This rotating body joins a robot's main bearing to the deck that carries its arm drive, and houses a cable coil. Heights count from the top of the bearing's inner ring, which has a 55 mm bore and eight M5 threads on a 65 mm circle: the driving reducer's output, with six M4 threads on a 42 mm circle, lies at −23 mm under a 0.5 mm shim; a stop ring's bush of 73.8 mm bore is pressed on between 0 and 6 mm, and a 4 mm pin, which meets that ring's tab, stands 3.5 mm down out of the shoulder above it, on a 90 mm circle; the deck rests at 107 mm, with a 2 mm spigot of 84 mm, and on a 90 mm circle a 4 mm dowel and six M4 x 25 screws, which first pass 10 mm of the column's foot and 8 mm of deck, and from it hang an 80 mm reducer and a belt loop 31 mm across that leaves sideways 38 to 48 mm below the deck. The coil needs a room 80 mm across and 35 mm high, under an 81.7 mm lid, held down by three M3 screws, with ways out for cables, which come up the axis through an 18.7 mm shank of the coil's floor, which stands still while the drum turns round it; the drum also carries the home switch's flag on two M3 screws, a tie mount on one, and two earth lugs on M4 screws; nothing of the drum itself may pass 55 mm radius, torque peaks at 34 N m, overturning at 20 N m, and 200 are made yearly.

Bearing spigot, coil room and deck seat must share one axis, so the drum is a single turned piece of aluminium 6061-T6. Milling then adds the openings.

The outside steps from 55 mm in the bearing to a 74 mm neck for the bush, and then to 98 mm. A 12 mm floor takes the bearing's screws, and the reducer's long M4 screws pass right down through the spigot. The bore is 80 mm round the coil and 82 mm above it. The step forms the lid's ledge, and the wider bore clears the hanging reducer by 1 mm all round.

Of two windows of 36 × 44 mm, one lets the cables out and the other holds the home switch's flag. A slot 36 mm wide, open at the top, lets the belt pass. Where all three overlap in height, three posts of about 57 × 8 mm remain. Overturning sets one post against the other two, over a lever of 1.5 × 45 = 67.5 mm, and so puts some 20/0.0675 = 300 N on a post, about 0.65 MPa: room rather than strength sets the wall.

The model, in CadQuery:

```python
"""Theta drum.

z = 0 is the lower end of the bearing spigot, 22.5 mm below the top of the bearing's inner ring.
DRUM_FLOOR, DRUM_TOP and the constants that end in _Z count from the robot's base, where that top lies at 139 mm.
"""

import cadquery as cq

FLAG_T = 1
EAR_T = 8
BRACKET_H = 30
BELT_DROP = 18
REDUCER_BORE = 19
OUTPUT_H = 8
OUTPUT_CIRCLE = 42
SPIGOT_H = 2
DECK_Z = 108
MAIN_BEARING = (55, 120, 15)
MAIN_Z = 124
MAIN_CIRCLES = (65, 105)
DRUM_D, DRUM_BORE, DRUM_FLOOR, DRUM_TOP, DRUM_CIRCLE = 98, 82, 151, 246, 90
SHIM_T = 0.5
DRUM_Z = DECK_Z + OUTPUT_H + SHIM_T
DRUM_WINDOWS, DRUM_WINDOW = (120, 240), (36, 44)
DRUM_NECK = (74, 6)
DECK_SPIGOT, DRUM_PIN_ANGLE = (80.6, 84), 300  # a ring under the reach deck centres it in the drum; one dowel clocks deck and column foot
FOOT_FLANGE = 10
PEG_PRESS = 0.02
PIN_ROOM = 1.5  # the room past a dowel's ends
EDGE = 0.5
COIL_Z = (162.5, 180)
COIL_TIE_ANGLE = 75
TIE_BRIDGE = 10
TIE_HOLE = 4
COIL_ROOM = 80
COIL_LID_Z = 186
COIL_LID_T = 4
COIL_LID_ANGLES = (60, 180, 300)
DRUM_FLAT = 46
DRUM_MOUNT_Y = 12
DRUM_MOUNT_Z = 226
DRUM_EARTH_Y = -9
DRUM_EARTH_Z = (208, 226)
PITCH = {3: 0.5, 4: 0.7, 5: 0.8}
CLEAR = {3: 3.4, 4: 4.5, 5: 5.5}

# Screws: diameter, length
THETA_FLAG_SCREWS = (3, 6)
INNER_RING_SCREWS = (5, 20)
DRUM_SCREWS = (4, 40)
FOOT_SCREWS = (4, 25)
MOUNT_SCREWS = (3, 6)
DRUM_EARTH_SCREWS = (4, 6)
COIL_LID_SCREWS = (3, 12)
# Pins: diameter, length, length that stands out
THETA_STOP = (4, 12, 3.5)
DRUM_PIN = (4, 20, 13)


def turned(tool, angle):
    """A tool drawn towards +x, turned about the drum's axis."""
    return tool.rotate((0, 0, 0), (0, 0, 1), angle)


def radial(r, points, d, depth):
    """Holes that go inward from x = r, at points (y, z)."""
    return cq.Workplane("YZ", origin=(r, 0, 0)).pushPoints(points).circle(d / 2).extrude(-depth)


def level(z):
    return cq.Workplane("XY", origin=(0, 0, z))


seat, floor, top = MAIN_Z + MAIN_BEARING[2] - DRUM_Z, DRUM_FLOOR - DRUM_Z, DRUM_TOP - DRUM_Z
wide, high = DRUM_WINDOW
neck_top = seat + DRUM_NECK[1]
coil_top = COIL_LID_Z - DRUM_Z
spigot_z = top - SPIGOT_H - EDGE

# The turned body, with its outer corners broken by EDGE
drum = (
    cq.Workplane("XZ")
    .polyline([
        (MAIN_BEARING[0] / 2 - EDGE, 0),
        (MAIN_BEARING[0] / 2, EDGE),
        (MAIN_BEARING[0] / 2, seat),
        (DRUM_NECK[0] / 2 - EDGE, seat),
        (DRUM_NECK[0] / 2, seat + EDGE),
        (DRUM_NECK[0] / 2, neck_top),
        (DRUM_D / 2 - EDGE, neck_top),
        (DRUM_D / 2, neck_top + EDGE),
        (DRUM_D / 2, top - EDGE),
        (DRUM_D / 2 - EDGE, top),
        (DECK_SPIGOT[1] / 2 + EDGE, top),
        (DECK_SPIGOT[1] / 2, top - EDGE),
        (DECK_SPIGOT[1] / 2, spigot_z),
        (DRUM_BORE / 2, spigot_z),
        (DRUM_BORE / 2, coil_top),
        (COIL_ROOM / 2, coil_top),
        (COIL_ROOM / 2, floor),
        (REDUCER_BORE / 2 + EDGE, floor),
        (REDUCER_BORE / 2, floor - EDGE),
        (REDUCER_BORE / 2, EDGE),
        (REDUCER_BORE / 2 + EDGE, 0),
    ])
    .close()
    .revolve(360, (0, 0, 0), (0, 1, 0))
)

# windows for the cables and for the home switch's flag
window = (
    cq.Workplane("YZ")
    .center(0, floor + high / 2)
    .rect(wide, high)
    .extrude(DRUM_D)
    .edges("|X")
    .fillet(6)
)
for angle in DRUM_WINDOWS:
    drum = drum.cut(turned(window, angle))

# way for the reach belt
belt_low, belt_high = top - BRACKET_H - BELT_DROP - 8, top + 10
drum = drum.cut(
    cq.Workplane("YZ")
    .center(0, (belt_low + belt_high) / 2)
    .rect(wide, belt_high - belt_low)
    .extrude(DRUM_D)
    .edges("|X")
    .fillet(6)
)

# the coil's outer end is tied between these
tie_points = [(0, COIL_Z[1] - DRUM_Z + s * TIE_BRIDGE / 2) for s in (-1, 1)]
drum = drum.cut(turned(radial(DRUM_D / 2, tie_points, TIE_HOLE, DRUM_D - DRUM_BORE), COIL_TIE_ANGLE))

# seat of a tie mount and of two earth lugs
flat_low = floor + high / 2
flat = cq.Workplane("XY", origin=(DRUM_FLAT, 0, flat_low)).box(
    DRUM_D - DRUM_FLAT, wide, top - flat_low, centered=(False, True, False)
)
drum = drum.cut(turned(flat, DRUM_WINDOWS[0]))

# Tapped holes through the wall
mount_hole = radial(DRUM_FLAT, [(DRUM_MOUNT_Y, DRUM_MOUNT_Z - DRUM_Z)], MOUNT_SCREWS[0], 10)
drum = drum.cut(turned(mount_hole, DRUM_WINDOWS[0]))
earth_holes = radial(DRUM_FLAT, [(DRUM_EARTH_Y, z - DRUM_Z) for z in DRUM_EARTH_Z], DRUM_EARTH_SCREWS[0], 10)
drum = drum.cut(turned(earth_holes, DRUM_WINDOWS[0]))
lid_hole = radial(DRUM_D / 2, [(0, coil_top + COIL_LID_T + 1.5)], COIL_LID_SCREWS[0], 10)
for angle in COIL_LID_ANGLES:
    drum = drum.cut(turned(lid_hole, angle))

# Clearance holes in the floor
d, length = INNER_RING_SCREWS
drum = drum.cut(level(floor).polarArray(MAIN_CIRCLES[0] / 2, 0, 360, 8).circle(CLEAR[d] / 2).extrude(-length))
d, length = DRUM_SCREWS
drum = drum.cut(level(floor).polarArray(OUTPUT_CIRCLE / 2, 0, 360, 6).circle(CLEAR[d] / 2).extrude(-length))

# Blind tapped holes for the column foot, with two pitches of thread and two of core hole past the tip
d, length = FOOT_SCREWS
foot = level(top + EAR_T + FOOT_FLANGE).polarArray(DRUM_CIRCLE / 2, 30, 360, 6)
drum = drum.cut(foot.circle(d / 2).extrude(-(length + 2 * PITCH[d])))
drum = drum.cut(foot.circle((d - PITCH[d]) / 2).extrude(-(length + 4 * PITCH[d])))

# Tapped holes for the theta flag
flag_holes = (
    level(floor + FLAG_T)
    .pushPoints([(DRUM_CIRCLE / 2, -4), (DRUM_CIRCLE / 2, 4)])
    .circle(THETA_FLAG_SCREWS[0] / 2)
    .extrude(-(FLAG_T + floor - seat))
)
drum = drum.cut(turned(flag_holes, DRUM_WINDOWS[1]))

# Reamed holes that the pins are pressed into
d, length, out = THETA_STOP
drum = drum.cut(
    level(neck_top)
    .pushPoints([(-DRUM_CIRCLE / 2, 0)])
    .circle((d - PEG_PRESS) / 2)
    .extrude(length - out + PIN_ROOM)
)
d, length, out = DRUM_PIN
pin_hole = (
    level(top)
    .pushPoints([(DRUM_CIRCLE / 2, 0)])
    .circle((d - PEG_PRESS) / 2)
    .extrude(-(length - out + PIN_ROOM))
)
drum = drum.cut(turned(pin_hole, DRUM_PIN_ANGLE))

result = drum
```
